In a four-stage plastic gearbox for a small robot, this gear takes the drive from a pinion and passes it to the output wheel. Both turn on one axis, 11.25 mm from this gear's fixed 2 mm steel pin. Heights are in mm above the case's seam.

- Driving pinion: nylon, 10 teeth, module 0.75, 25 degrees, shift +0.1, from 1.0 to 4.85.
- Output wheel: nylon, 20 teeth, same module and angle, shift -0.1, from 5.15 to 7.65.
- Each of the two stages reduces 2:1.
- Output torque is 0.08 N m at stall; this gear turns at 400 rpm.
- On the pin it has room between another gear's 3.4 mm nose, ending at 1.8, and the case wall at 8.0.
- The motor's pinion lies crosswise below. It comes within 3.55 mm of the pin's axis and reaches up to 2.63.

40,000 a year, greased for life.

Both neighbours are nylon, so this gear is acetal; unlike plastics wear each other less. It is moulded in one piece, a 20-tooth wheel with a 10-tooth pinion on top.

The wheel has to pass over the motor's pinion, which reaches 2.63 mm. A 6 mm hub lifts its underside to 3.0 and itself stays clear of that pinion's end. The wheel is 1.8 mm thick, all of it in mesh. The small pinion runs from 4.8 to 7.85 and covers the output wheel's full width.

At stall the output mesh carries 0.08 N m / 7.5 mm = 10.7 N. With a form factor of 0.24 the tooth root sees 10.7 / (2.5 x 0.75 x 0.24) = 24 MPa, well inside acetal's strength.

The bore is 2.12 mm for free running, and 0.15 mm is left at each end. The hub is wider than the nose it runs against, so the mould's gate sits on it at a radius of 2.4 mm and never rubs.

The model, in build123d:

```python
"""Third gear."""

import math
from build123d import *

CUT = Mode.SUBTRACT
BASE = (Align.CENTER, Align.CENTER, Align.MIN)
PIN_D = 2
PIN_PLAY = 0.12
COARSE = (0.75, 25, 0.1)
BACKLASH, TIP_CLEARANCE = 0.16, 0.2
SECOND_Z = (10, 20)
LAST_Z = (10, 20)
THIRD_HUB_D = 6
THIRD_LEVELS = (1.95, 3, 4.8, 7.85)


def rod(d, z, at=((0, 0),), mode=Mode.ADD, top=None):
    """Upright cylinders between two heights; cones if top is another diameter."""
    with Locations(*[(x, y, z[0]) for x, y in at]):
        if top is None:
            Cylinder(d / 2, z[1] - z[0], align=BASE, mode=mode)
        else:
            Cone(d / 2, top / 2, z[1] - z[0], align=BASE, mode=mode)


def polar(r, angle):
    return (r * math.cos(angle), r * math.sin(angle))


def teeth(count, z, form, wheel=False, phase=0.0):
    """An involute pinion or its wheel, with round roots and a tooth on +x, or phase pitches further; strongly shifted pinions have shortened tips."""
    module, pressure, shift = form[0], math.radians(form[1]), -form[2] if wheel else form[2]
    pitch_r = module * count / 2
    base_r = pitch_r * math.cos(pressure)
    tip_r = pitch_r + module * min(1 + shift, 1.25)
    floor_r = pitch_r + module * (shift - 1)  # as deep as the mate's tips reach
    involute = lambda a: math.tan(a) - a
    thick = module * (math.pi / 2 + 2 * shift * math.tan(pressure)) - BACKLASH / 2
    half = lambda r: thick / 2 / pitch_r + involute(pressure) - involute(math.acos(min(1, base_r / r)))
    start_r = max(base_r, floor_r)
    flank = (start_r, (start_r + tip_r) / 2, tip_r)
    step = 2 * math.pi / count
    edges = []
    for k in range(count):
        a = (k + phase) * step
        up, down = ([polar(r, a + s * half(r)) for r in flank] for s in (-1, 1))
        root = [polar(floor_r, a + half(floor_r)), polar(floor_r - TIP_CLEARANCE, a + step / 2), polar(floor_r, a + step - half(floor_r))]
        edges += [Edge.make_three_point_arc(*up), Edge.make_line(up[2], down[2]), Edge.make_three_point_arc(*down[::-1]), Edge.make_three_point_arc(*root)]
        if start_r > floor_r:
            edges += [Edge.make_line(down[0], root[0]), Edge.make_line(root[2], polar(start_r, a + step - half(start_r)))]
    return Pos(Z=z) * Face(Wire(edges))


end, wheel, pinion, top = THIRD_LEVELS
with BuildPart() as gear:
    rod(THIRD_HUB_D, (end, wheel))
    extrude(teeth(SECOND_Z[1], wheel, COARSE, wheel=True), amount=pinion - wheel)
    extrude(teeth(LAST_Z[0], pinion, COARSE, phase=0.5), amount=top - pinion)
    rod(PIN_D + PIN_PLAY, (end, top), mode=CUT)

result = gear.part
```
